The moving end of a cable chain has to travel with a machine's carriage, 77 mm behind it. Design the piece between them; we need 1,000 a year.

Take as datum the carriage's flat rear face, midway between its two M4 threads, at the height of the chain end's top face. The threads are 16 mm apart and 15 mm below the datum. The chain end has two M3 threads in its top face, 12 mm apart across the machine, 77 mm behind the datum. It hangs from your part.

The chain's fixed run lies in between: 15 mm wide, its middle 21 mm behind the carriage, its top 4 mm below the datum. The part must pass over it through the whole travel. A wall stands 127 mm behind the carriage. Allow 5 N up or down at the chain end for cables and jerks. There is dust, but no coolant.

The piece must reach back over the fixed chain and hold the moving end from above. An angle does this: a short leg screwed to the carriage, and a flat arm whose underside is level with the chain end's top. That leaves the full 4 mm above the fixed run.

It is 2 mm 304 stainless, laser-cut and bent once, with no tool to buy and no coating. The arm is 30 mm wide and 85 mm long, so 8 mm of sheet remain behind the chain's screws. With 5 N at 77 mm the stress is highest beside the M4 holes, 385 / 14 = 28 MPa, and the arm itself sags 5 x 77³ / (3 x 193,000 x 20) = 0.2 mm, little against the 4 mm gap.

The leg reaches 22 mm down, 7 mm past the M4 holes. These are 4.5 mm and the chain's 3.4 mm, plain clearance holes, as the chain needs no exact place.

The part in CadQuery (millimetres):

```python
"""Chain arm."""

import cadquery as cq

BOTH = (-1, 1)
CLEARANCE = {3: 3.4, 4: 4.5, 5: 5.3, 6: 6.6}

SHEET_T = 2
SHEET_R = 2
BRIDGE_Y = 328
BRIDGE_Z = 260
BACK_Y, BACK_T, BACK_Z, BACK_H = 366, 10, 258, 140
CARRIAGE_T = 44
CT = CARRIAGE_T / 2
ARM_W = 30
ARM_SCREW_Z = 82
ARM_SCREWS = 16
LINK_H = 25
CHAIN_Y, CHAIN_Z = BACK_Y + BACK_T / 2, BACK_Z + BACK_H / 2 + LINK_H / 2
CHAIN_R = 28
CHAIN_END_SCREWS = (14, 26)
CHAIN_END_PAD = 4
ARM_Z = CHAIN_Z + LINK_H / 2 + CHAIN_END_PAD
ARM_REACH, ARM_DROP = CHAIN_Y + 2 * CHAIN_R - BRIDGE_Y - CT, 22
ARM_L = ARM_REACH + 8
BEND_R = SHEET_R + SHEET_T

# bent sheet
part = (
    cq.Workplane("YZ")
    .moveTo(0, -ARM_DROP)
    .lineTo(SHEET_T, -ARM_DROP)
    .lineTo(SHEET_T, -SHEET_R)
    .tangentArcPoint((SHEET_R, SHEET_R))
    .lineTo(ARM_L, 0)
    .lineTo(ARM_L, SHEET_T)
    .lineTo(BEND_R, SHEET_T)
    .tangentArcPoint((-BEND_R, -BEND_R))
    .close()
    .extrude(ARM_W / 2, both=True)
)

# carriage screws
part = (
    part.copyWorkplane(cq.Workplane("XZ"))
    .pushPoints([(s * ARM_SCREWS / 2, BRIDGE_Z + ARM_SCREW_Z - ARM_Z) for s in BOTH])
    .circle(CLEARANCE[4] / 2)
    .cutBlind(-SHEET_T)
)

# chain screws
part = (
    part.copyWorkplane(cq.Workplane("XY"))
    .pushPoints([(x - sum(CHAIN_END_SCREWS) / 2, ARM_REACH) for x in CHAIN_END_SCREWS])
    .circle(CLEARANCE[3] / 2)
    .cutBlind(SHEET_T)
)

result = part
```
